A removable centrifuge rotor is held on its shaft's cone by this part, which must also push the rotor off when the cone sticks. Heights are from the steel washer on which it lands.

- Shaft: an M8 × 1.25 stud reaches height 7.5 and ends in a 0.75 mm chamfer.
- Above it stands a fixed tube with an 11 mm bore, open from height 7.5 to 22.5. The tube's foot is a ring 20 mm across at height 7.5.
- The part stays captive under that foot. Unscrewed, it must press on the foot while at least one full turn of thread still grips.
- From height 6 upward, the space round it narrows to 20 mm across.
- A 5 mm hexagon key comes down through the tube.
- Loads: 5 N m and 3.1 kN to clamp, 1.1 kN to push off.
- It is autoclaved at 121 °C.
- Yearly need: 1,000.

Thread length decides the shape. Of the stud's 7.5 mm, the countersink takes 0.5 mm and the stud's chamfer 0.75 mm, which leaves 6.25 mm, or five turns. A flange 2.5 mm thick meets the tube's foot after rising 5 mm, or four turns, so the fifth can push.

The flange is 19 mm across and passes into the 20 mm space. The body, 10.8 mm across, turns in the 11 mm bore and is 16 mm tall, so it stays below the bore's end when raised.

It is turned from stainless 303, which cuts and taps cleanly. The socket is broached 5.05 mm across flats and 4.5 mm deep, above a 6.8 mm core that gives the chips room.

The wall beside the thread is 1.4 mm. If it carried the whole 3.1 kN, it would see 75 MPa, well under yield; the first threads lie in the thicker flange.

The model, in FreeCAD:

```python
"""Rotor nut. Z = 0 is the rotor's lower edge; the washer's top, from which the brief measures, is at FLANGE_Z = 22.5."""

import math
import FreeCAD as App
import Part
from FreeCAD import Vector

BREAK = 0.5
DRILL_POINT = math.tan(math.radians(20))
BOSS_Z = 1
CONE_LENGTH = 19.5
NUT_THREAD = 8
NUT_D, NUT_H, NUT_TAPPED, NUT_CORE_D, NUT_CORE_DEPTH, FLANGE_D, FLANGE_T = 10.8, 16, 9.5, 6.8, 11.5, 19, 2.5
KEY_AF, KEY_PILOT_D, KEY_MOUTH_D = 5.05, 5.2, 6.2  # for a 5 mm hexagon key, ISO 2936
SEAT_T = 2
STUD_HOLE_D = 9
SEAT_Z = BOSS_Z + CONE_LENGTH
FLANGE_Z = SEAT_Z + SEAT_T
FLANGE_TOP, NUT_TOP = FLANGE_Z + FLANGE_T, FLANGE_Z + NUT_H

# Outside, with all four round edges broken
flange = Part.makeCylinder(FLANGE_D / 2, FLANGE_T, Vector(0, 0, FLANGE_Z))
shank = Part.makeCylinder(NUT_D / 2, NUT_TOP - FLANGE_TOP, Vector(0, 0, FLANGE_TOP))
nut = flange.fuse(shank).removeSplitter()
nut = nut.makeFillet(BREAK, [e for e in nut.Edges if isinstance(e.Curve, Part.Circle)])

# Core hole with its drill point
core_end = Vector(0, 0, FLANGE_Z + NUT_CORE_DEPTH)
core = Part.makeCylinder(NUT_CORE_D / 2, NUT_CORE_DEPTH, Vector(0, 0, FLANGE_Z))
core_point = Part.makeCone(NUT_CORE_D / 2, 0, DRILL_POINT * NUT_CORE_D / 2, core_end)

# Thread, countersunk at 90 degrees from below
thread = Part.makeCylinder(NUT_THREAD / 2, NUT_TAPPED, Vector(0, 0, FLANGE_Z))
thread_mouth = Part.makeCone(STUD_HOLE_D / 2, 0, STUD_HOLE_D / 2, Vector(0, 0, FLANGE_Z))

# Key socket, countersunk at 90 degrees from above
key_pilot = Part.makeCylinder(KEY_PILOT_D / 2, NUT_H, Vector(0, 0, FLANGE_Z))
key_mouth = Part.makeCone(0, KEY_MOUTH_D / 2, KEY_MOUTH_D / 2, Vector(0, 0, NUT_TOP - KEY_MOUTH_D / 2))
key_corner_r = KEY_AF / 2 / math.cos(math.radians(30))
corners = [
    core_end + Vector(key_corner_r * math.cos(math.radians(a)), key_corner_r * math.sin(math.radians(a)), 0)
    for a in range(0, 360, 60)
]
hexagon = Part.Face(Part.makePolygon(corners + corners[:1]))
key_socket = hexagon.extrude(Vector(0, 0, NUT_H - NUT_CORE_DEPTH))

for tool in (core, core_point, thread, thread_mouth, key_pilot, key_mouth, key_socket):
    nut = nut.cut(tool)

result = nut
Part.show(result)
```
